This piece forms the front and left sides of a square countertop food warmer; a second piece closes the other two sides and is joined to it at two opposite corners. Heights are from the bottom plate's top face, and other positions from the centre axis. The cover's underside lies at 219 mm. Its skirt is 253.5 mm square inside, with 2.7 mm corner radii, and takes an M3 screw at the middle of the left side, 210.8 mm up. Two M3 screws hold the bottom plate, 118.8 mm to the left and 70 mm to front and rear. On the front, a 6 mm thermostat shaft sits 68 mm to the right and 34.1 mm up, with M4 screws 14 mm to each side and a 2.8 mm marker pin 28 mm above. An M10 lamp sits 17 mm to the right at the shaft's height. The cover brings down about 105 N on a 111.5 mm radius, half of it here, amid steam and salty spills. We need 4,000 a year.

Steam and salt call for 304 stainless. At this volume, 0.76 mm sheet is laser-cut, bent on a press brake and brushed, with no dedicated press tools.

Two walls per piece keep the bends within reach of the brake. Beyond the front right corner a 20 mm lap stands one thickness inward, so it slips behind the other piece's wall for spot welding. The walls are placed for 252.7 mm outside, which leaves 0.4 mm of play per side in the skirt. The upright corners have a 2.4 mm outside radius and nest in the cover's.

Flanges 15 mm wide run along top and bottom, mitred at the corners. The upper ones reach in to 111.3 mm from the centre, just under the circle where the load comes down. The lower one on the left takes the bottom plate's screws.

The sheet is too thin for an M3 thread, so the three M3 positions are 4.5 mm pilot holes for weld nuts. The shaft gets a 7 mm hole, its screws 4.5 mm, and the lamp 10.2 mm.

The model, in CadQuery:

```python
"""Front housing."""

import cadquery as cq

T = 0.76
BEND_R, CORNER_R = 0.8, 1.6  # inside the flanges' bends, and the upright corners, which nest in the cover's
BEND, CORNER = BEND_R + T, CORNER_R + T
RELIEF = 0.5
WIDTH = 255
WALL_H = 219
COVER_PLAY = 0.4  # at each side, taken up where the skirt screws draw skirt and wall together
WALL = WIDTH / 2 - T - COVER_PLAY  # centre to the outside of a wall
FOOT_H = 13
PLATE_T = 0.91
FLANGE = 15
LAP = 20
PLATE_SCREW_X, PLATE_SCREW_PITCH = WALL - FLANGE / 2, 140
CLEAR_M4 = 4.5
PILOT_D = 4.5  # for a DIN 929 M3 weld nut
BASE = FOOT_H + PLATE_T
TOP = BASE + WALL_H + T
SKIRT_SCREW_Z = TOP - 9
DIAL_X, LAMP_X, CONTROL_Z, MARK_RISE = 68, 17, 48, 28
STAT_PITCH = 28
SHAFT_HOLE_D = 7
LAMP_HOLE_D = 10.2
MARK_HOLE_D = 3.2


def wall_nuts():
    """Where each housing half carries a weld nut: two on its bottom flange, one behind the cover's skirt."""
    bottom = (
        cq.Workplane("XY")
        .pushPoints([(-PLATE_SCREW_X, s * PLATE_SCREW_PITCH / 2) for s in (-1, 1)])
        .circle(PILOT_D / 2)
        .extrude(T)
    )
    skirt = cq.Workplane("YZ", origin=(-WALL, 0, SKIRT_SCREW_Z - BASE)).circle(PILOT_D / 2).extrude(T)
    return bottom.union(skirt)


def folded_walls():
    """Two walls and a welding lap, with mitred flanges above and below."""
    # The box is two such halves, since a third wall would strike the brake's ram
    height = WALL_H - 2 * BEND
    inside = (
        cq.Workplane("XY", origin=(T - WALL, T - WALL, BEND))
        .box(2 * WALL - 3 * T, 2 * WALL - CORNER - T, height, centered=False)
        .edges("|Z and <Y")
        .fillet(CORNER_R)
    )
    above_lap = cq.Workplane("XY", origin=(0, LAP - WALL, BEND)).box(WALL, 2 * WALL, height, centered=False)
    walls = (
        cq.Workplane("XY", origin=(-WALL, -WALL, BEND))
        .box(2 * WALL - T, 2 * WALL - CORNER, height, centered=False)
        .edges("|Z and <Y")
        .fillet(CORNER)
        .cut(inside)
        .cut(above_lap)
    )

    channel_inside = (
        cq.Workplane("XY", origin=(0, T - WALL, T))
        .box(2 * WALL, FLANGE - T, WALL_H - 2 * T, centered=(True, False, False))
        .edges("|X and <Y")
        .fillet(BEND_R)
    )
    channel = (
        cq.Workplane("XY", origin=(0, -WALL, 0))
        .box(2 * WALL, FLANGE, WALL_H, centered=(True, False, False))
        .edges("|X and <Y")
        .fillet(BEND)
        .cut(channel_inside)
    )
    for turn, start, end in ((0, -WALL, WALL - T), (-90, -WALL, WALL)):
        start, end, mitre = start + CORNER + RELIEF, end - CORNER - RELIEF, FLANGE - BEND
        outline = (
            cq.Workplane("XY")
            .polyline([
                (start, -WALL),
                (end, -WALL),
                (end, BEND - WALL),
                (end - mitre, FLANGE - WALL),
                (start + mitre, FLANGE - WALL),
                (start, BEND - WALL),
            ])
            .close()
            .extrude(WALL_H)
        )
        flanges = channel.intersect(outline)
        walls = walls.union(flanges.rotate((0, 0, 0), (0, 0, 1), turn))
    return walls.cut(wall_nuts())


def control_holes():
    return (
        cq.Workplane("XZ", origin=(0, -WALL, CONTROL_Z - BASE))
        .pushPoints([(DIAL_X, 0)])
        .circle(SHAFT_HOLE_D / 2)
        .extrude(-T)
        .pushPoints([(DIAL_X - STAT_PITCH / 2, 0), (DIAL_X + STAT_PITCH / 2, 0)])
        .circle(CLEAR_M4 / 2)
        .extrude(-T)
        .pushPoints([(DIAL_X, MARK_RISE)])
        .circle(MARK_HOLE_D / 2)
        .extrude(-T)
        .pushPoints([(LAMP_X, 0)])
        .circle(LAMP_HOLE_D / 2)
        .extrude(-T)
    )


result = folded_walls().cut(control_holes())
```
